Inside a street sweeper, a cyclone takes dust out of circulating air. A shield is needed near its foot, between the whirling air above and the dust that collects below.

- Datum: the lower edge of the cyclone's round barrel, on its axis. The barrel is 495 mm inside.
- Three flat stays of stainless steel, 40 mm wide, reach in from the barrel to 168 mm from the axis. Their undersides are 56 mm above the datum. The shield is welded beneath them.
- Dust must fall past the shield through a gap of at least 40 mm all round.
- A cone enters the barrel from below, up to 15 mm above the datum.
- The air carries mist, so water must not stand on the shield.
- It may hold up to 3 kg of wet dust.
- 40 a year.

Water needs a low point to run to, and the stays need a flat rim. A shallow round dish has both. I spin it from a 2 mm disc of stainless 304, which needs only a simple former and welds to stays of the same metal.

The rim is 380 mm across and leaves 57 mm to the barrel for falling dust. Its outermost 26 mm are flat, so each stay laps it by 22 mm. From there the dish slopes down 36 mm at about 22° to a level middle, with a 20 mm drain hole at the centre.

Its underside ends 18 mm above the barrel's edge, clear of the cone. Three kilograms of wet dust weigh 30 N, or 10 N at each stay, which 2 mm of sheet carries easily. The slope is gentle, so caked dust may stay on it until it is washed off.

The part in OpenSCAD (millimetres):

```openscad
// Cyclone dish. z = 0 is the upper face of its level middle, 20 mm above the barrel's lower edge.

$fn = 240;

SPUN_T = 2;
DISH = [[10, 0], [70, 0, 200], [160, 36, 20], [190, 36]];
ARC_STEPS = 16;

// Direction of the line from a to b, and the normal to the right of a direction.
function way(a, b) = atan2(b.y - a.y, b.x - a.x);
function right(w) = [sin(w), -cos(w)];

// The arc at corner b between a and c, moved to the right by d; radius is that of the run itself.
function bend(a, b, c, radius, d) =
    let (
        w0 = way(a, b),
        w1 = way(b, c),
        hand = sign(w1 - w0),
        centre = [b.x, b.y] - right((w0 + w1) / 2) * hand * radius / cos((w1 - w0) / 2)
    )
    [for (i = [0 : ARC_STEPS])
        centre + right(w0 + (w1 - w0) * i / ARC_STEPS) * (hand * radius + d)];

// One face of the sheet: the run of corners (u, v, inner radius), moved to the right by d.
function side(run, thickness, d) =
    let (last = len(run) - 1)
    [
        run[0] + right(way(run[0], run[1])) * d,
        for (k = [1 : last - 1])
            let (left = way(run[k], run[k + 1]) > way(run[k - 1], run[k]))
            each bend(run[k - 1], run[k], run[k + 1], run[k][2] + (left ? 0 : thickness), d),
        run[last] + right(way(run[last - 1], run[last])) * d
    ];

// The section of a sheet that lies to the right of a run of corners (u, v, inner radius).
module strip(run, thickness) {
    upper = side(run, thickness, 0);
    lower = side(run, thickness, thickness);
    polygon(concat(upper, [for (i = [len(lower) - 1 : -1 : 0]) lower[i]]));
}

rotate_extrude()
    strip(DISH, SPUN_T);
```
